A soft lithium pouch cell has to be held and cushioned in a toy quadcopter's battery case; this part lies between cell and floor. Datum: case floor at the middle of the cell's front edge, y rearward, mm.

- Cell: 20 wide, 40 long, 7 thick, 10.5 g; its long edges are rounded to 1.5.
- Lid: underside at z 10; the cell needs 1 above it to swell.
- Latch leaf on the floor: 10 wide, 1.7 thick, from ahead of the cell back to y 11. Ahead of y 3 it tilts up by 4.5° and must not press on the cell.
- A hard landing loads the cell with 4 N; it must neither slide nor rattle.
- Fitted by hand, without waiting for anything to set.
- 200,000 a year.

Holding and cushioning in one step points to double-sided foam tape, blanked to shape on a steel-rule die. It grips at once.

Thickness is squeezed from both sides. Under the cell's front edge the tilting leaf rises 3 × tan 4.5° = 0.24 mm, to about 1.94 mm. Above, 10 − 7 − 1 leaves 2 mm. A 2 mm tape would fit only at its exact size, and foam tape varies by about 10% in thickness: at 1.8 mm the leaf would press 0.14 mm into the cell, and at 2.2 mm only 0.8 mm would be left for swelling.

So the tape is 2.3 mm thick, and it needs 10.6 mm between floor and lid. The lid can't rise, since the airframe lies only 0.2 mm above it. The battery case's designer is therefore asked to lower the floor by 0.6 mm, and the designers of chin cover and lid to bring the latch's catch and its stop down with it. At 2.07 to 2.53 mm the tape then clears the leaf by at least 0.13 mm and leaves at least 1.07 mm above the cell. With the floor where it is, a thick piece would leave only 0.47 mm, so this tape must not go in without the lower floor. The gap over the leaf is still small, and the foam must be firm enough not to sag under 10.5 g.

The outline is a U. Its gap is 10.6 mm wide and 11.6 mm deep, which clears the leaf by 0.3 mm at each side and 0.6 mm behind. The outside is 19.4 by 38 mm, flush with the cell's front and a little inside its other edges, so that no adhesive reaches beyond them. The outer 1.2 mm at each side lies under the cell's rounded edges and does not grip. About 520 mm² does, and 4 N over that is under 0.01 MPa, a light duty for foam tape. Corners have a 1 mm radius.

The model, in build123d:

```python
"""Cell bed. Double-sided foam tape that holds and cushions the cell.
The origin is on the case floor, 2 mm behind the cell's front edge."""

from build123d import *

CATCH_PLAY = 0.3  # gap at each side of the latch's leaf
LATCH_END = 9
LATCH_W = 10
BED_W, BED_L, BED_T, BED_ROUND = 19.4, 38, 2.3, 1  # foam tape under the cell; at 10% under its thickness it still clears the tilted leaf
CELL_FRONT = -2


def outline(corners, plane=Plane.XY):
    """A face through corners (u, v) or (u, v, radius)."""
    face = Face(Wire.make_polygon([(c[0], c[1], 0) for c in corners]))
    for c in corners:
        if len(c) > 2:
            face = face.fillet_2d(c[2], [face.vertices().sort_by_distance((c[0], c[1], 0))[0]])
    return plane * face


def both(half):
    """The corners of an outline that is symmetric about u = 0."""
    return [*half, *((-c[0], *c[1:]) for c in reversed(half))]


def bed_corners():
    """A U round the latch's leaf."""
    gap, rear = LATCH_W / 2 + CATCH_PLAY, CELL_FRONT + BED_L
    return both([(x, y, BED_ROUND) for x, y in ((gap, LATCH_END + 0.6), (gap, CELL_FRONT), (BED_W / 2, CELL_FRONT), (BED_W / 2, rear))])


with BuildPart() as bed:
    extrude(outline(bed_corners()), BED_T, dir=(0, 0, 1))

result = bed.part
```
